Design the ring that closes the gap between a small robot's body and its swinging leg. Heights are outward from the frame plate; the centre is the hip's axis, and positions are (up, back).

- The plate has M3 threads at (-24, ±62) and (12, ±65).
- The body's skin lies about 22 mm up, with a round hole of 152.8 mm. Toward the hole's top it curves in to 16 mm.
- The leg's drum, 119 mm across, enters from outside and turns 45 degrees each way. It carries a felt ring of 122.6 mm at 31 to 33 mm height, which needs a smooth bore of 122 mm to wipe.
- The thigh sweeps past at 41 mm.
- Inside, a rim of radius 60 turns up to 13.5 mm height, and a detent on the plate reaches radius 76.2 and 12 mm height.
- Rain must run off outside the frame. Sun and knocks; no painting.
- Each robot has one on its left and one on its right: 2,000 a year.

Both hips have the same screw pattern, and it is symmetrical front to back. If the ring is too, one mould serves both sides. I mould it in ASA, which stands sun and is coloured through.

The outside is 152 mm where it passes the skin, which leaves 0.4 mm all round, and then cones in to 128 mm at 37 mm height, 4 mm short of the thigh. Its skirt reaches back inside the body to 12.5 mm height, just over the detent, so water that gets past the gap drips outside the frame.

A sleeve from 28 to 37 mm height gives the felt its bore. It tapers by only 0.2 mm, enough to leave the mould while the felt still touches. Four hollow posts stand on the plate, clear of the turning rim. Each has a 4.6 mm floor under the screw's head, at the bottom of a deep well. Front and back have a panel sunk by 0.8 mm, with five ribs at its foot.

The model, in FreeCAD:

```python
"""Collar. Built about the hip with x up. z runs outward from the robot's middle plane, so the frame plate's face, height 0 in the brief, lies at z = 66. It is the same both ways, so one piece serves both sides. Its skirt reaches into the shells, and sheds the rain outside the frame."""

import math
import FreeCAD as App
import Part
from FreeCAD import Vector

CLEAR = {3: 3.4, 4: 4.5, 5: 5.5}  # ISO 273, medium
LEAST_DRAFT = 0.6
COLLAR_START, COLLAR_R, COLLAR_END = 78.5, 76, 103
COLLAR_SCREWS = [(-62, -24), (62, -24), (-65, 12), (65, 12)]  # from the hip
COLLAR_SCREW_SEAT, COLLAR_BORE, COLLAR_SLEEVE = 70.6, 122, 94
COLLAR_PANEL, COLLAR_RIBS = (-50, 25), (31, 33.5, 36, 38.5, 41)  # heights from the hip, and degrees below it
PLATE_T = 4
HIP_X = 10
ACT_FACE = 52
PLATE_X = HIP_X + ACT_FACE
ORIGIN, Z_AXIS = Vector(0, 0, 0), Vector(0, 0, 1)


def spin(profile):
    """Revolves corners (diameter, z) about z."""
    points = [Vector(d / 2, 0, z) for d, z in profile]
    solid = Part.Face(Part.makePolygon(points + points[:1])).revolve(ORIGIN, Z_AXIS, 360)
    if solid.Volume < 0:
        solid.reverse()
    return solid


def holes(points, d, z0, z1):
    return [Part.makeCylinder(d / 2, z1 - z0, Vector(x, y, z0)) for x, y in points]


def slope(degrees):
    return math.tan(math.radians(degrees))


def cones(points, d, z0, z1, draft=LEAST_DRAFT):
    """Moulded bosses and cored holes: d across at z0, they widen toward z1."""
    h = z1 - z0
    return [Part.makeCone(d / 2, d / 2 + h * slope(draft), h, Vector(x, y, z0)) for x, y in points]


COLLAR_SPOTS = [(z, y) for y, z in COLLAR_SCREWS]

bore, outside, (low, high) = COLLAR_BORE, 2 * COLLAR_R, COLLAR_PANEL
collar = spin([(outside - 4.4, COLLAR_START), (outside + 0.2, COLLAR_START), (outside, 87.5), (outside - 19, 100), (outside - 21, COLLAR_END - 1), (outside - 24, COLLAR_END), (bore + 0.1, COLLAR_END),
               (bore - 0.1, COLLAR_SLEEVE), (bore + 3.4, COLLAR_SLEEVE), (bore + 3.6, 99.2), (outside - 23.6, 99.2), (outside - 4.8, 86.5)])  # the felt runs in the sleeve
# the seam of the revolved faces runs through a screw's boss
seam_x, seam_y = COLLAR_SPOTS[-1]
collar = collar.rotated(ORIGIN, Z_AXIS, math.degrees(math.atan2(seam_y, seam_x)))

envelope = spin([(0, 60), (outside, 60), (outside - 2, 87), (outside - 22, 100), (0, 100)])
bosses = [boss.common(envelope) for boss in cones(COLLAR_SPOTS, 9.4, PLATE_X + PLATE_T, COLLAR_END)]
collar = collar.fuse(bosses).removeSplitter()

# a sunk panel at the front and at the back
panel = spin([(outside - 4.8, 89.3), (outside - 17.8, 97.9), (outside - 18, 101), (outside, 91)])
panel = panel.common(Part.makeBox(high - low, 200, COLLAR_END - COLLAR_START, Vector(low, -100, COLLAR_START)))
rib = Part.makeBox(30, 1.4, COLLAR_END - COLLAR_START, Vector(COLLAR_R - 6 - 15, -0.7, COLLAR_START))
ribs = [rib.rotated(ORIGIN, Z_AXIS, side * (90 + below)) for below in COLLAR_RIBS for side in (1, -1)]  # a grille at its foot
collar = collar.cut(panel.cut(ribs))

collar = collar.cut(holes(COLLAR_SPOTS, CLEAR[3], PLATE_X, COLLAR_END))
collar = collar.cut(cones(COLLAR_SPOTS, 6, COLLAR_SCREW_SEAT, COLLAR_END + 1))

result = collar
Part.show(result)
```
